- One sheet of a servo motor's rotor core, which carries the magnets' flux and passes their torque to the shaft: 7.05 N m peak, at up to 4500 rpm.
- The pack is 42 mm long and has 84 sheets: 1,680,000 a year. It must come off the press as one piece.
- Shaft, on the axis: seat 21.04 mm across, with a way 5 mm wide whose floor lies 9.5 mm from the axis. The way sets the angle of the poles.
- Eight magnets, 11 mm wide and 4.2 thick, with flat backs 15.55 mm from the axis, at 0°, 45° and so on from the way. They are glued, and must be spaced evenly.

The pack's length and count make each sheet 0.5 mm thick. M400-50A is stamped from strip, with bore and outline cut at one station so that the magnets' beds run true to the shaft.

The outline is an octagon with eight flat beds, 15.5 mm from the axis, which leaves 0.05 mm for glue. Each bed is 11.1 mm wide. The corners left between the beds form nibs 1.5 mm high; they space the magnets and back up the glue against sideways force.

The bore is 21 mm, 0.04 tight on the shaft. A tab 4.9 mm wide and 0.9 high enters the way with a little play, so it sets the angle while the press fit holds.

Four half-sheared pegs, 1.5 mm across and 0.25 high, grip the next sheet by 0.02 mm, and the die thus joins the sheets to a pack. With pegs in every sheet, though, each pack would also lock onto the next and none would come off alone. So in one sheet of every 84, the one at the end to which the pegs point, the die punches four 1.5 mm holes right through in place of the pegs. These grip the pegs of the sheet before by the same 0.02 mm, and nothing stands out to catch the next pack. The model draws the sheet with pegs, and with END_SHEET set to True the one with holes. Pegs and holes sit at 13 mm radius, midway between bore and beds, with 1.75 mm of steel on either side.

The model, in FreeCAD:

```python
"""Rotor lamination."""

import math
import FreeCAD as App
import Part
from FreeCAD import Vector

SHEET = 0.5
LOCK_D = 1.5
LOCK_H = 0.25
LOCK_GRIP = 0.02
END_SHEET = False  # True draws the one sheet in 84 that parts the packs: holes right through in place of the pegs
CORE_SEAT_D = 21
CORE_KEY_W, CORE_KEY_DEPTH, CORE_KEY_PLAY = 5, 1, 0.1  # a tab in the core's bore enters the shaft's way and sets the angle of the poles
POLES, BED_R, NIB_H, ROTOR_LOCK_R = 8, 15.5, 1.5, 13  # the core is an octagon with a sunk bed for each magnet
MAGNET_W = 11
MAGNET_PLAY = 0.1


def polar(radius, degrees):
    return Vector(radius * math.cos(math.radians(degrees)), radius * math.sin(math.radians(degrees)), 0)


ROTOR_LOCKS = [polar(ROTOR_LOCK_R, 45 + 90 * k) for k in range(4)]

corner_r = (BED_R + NIB_H) / math.cos(math.pi / POLES)
corners = [polar(corner_r, (k + 0.5) * 360 / POLES) for k in range(POLES)]
lamination = Part.Face(Part.makePolygon(corners + corners[:1])).extrude(Vector(0, 0, SHEET))

# the nibs left between the beds space the magnets
bed_w = MAGNET_W + MAGNET_PLAY
bed = Part.makeBox(2 * NIB_H, bed_w, SHEET, Vector(BED_R, -bed_w / 2, 0))
beds = [bed.rotated(Vector(0, 0, 0), Vector(0, 0, 1), k * 360 / POLES) for k in range(POLES)]
lamination = lamination.cut(beds)
lamination = lamination.cut(Part.makeCylinder(CORE_SEAT_D / 2, SHEET))

key_h = CORE_KEY_DEPTH - CORE_KEY_PLAY
key_w = CORE_KEY_W - CORE_KEY_PLAY
key = Part.makeBox(2 * key_h, key_w, SHEET, Vector(CORE_SEAT_D / 2 - key_h, -key_w / 2, 0))
lamination = lamination.fuse(key).removeSplitter()

if not END_SHEET:
    pegs = [Part.makeCylinder((LOCK_D + LOCK_GRIP) / 2, LOCK_H, p + Vector(0, 0, SHEET)) for p in ROTOR_LOCKS]
    lamination = lamination.fuse(pegs).removeSplitter()
holes = [Part.makeCylinder(LOCK_D / 2, SHEET if END_SHEET else LOCK_H, p) for p in ROTOR_LOCKS]
lamination = lamination.cut(holes)

result = lamination
Part.show(result)
```
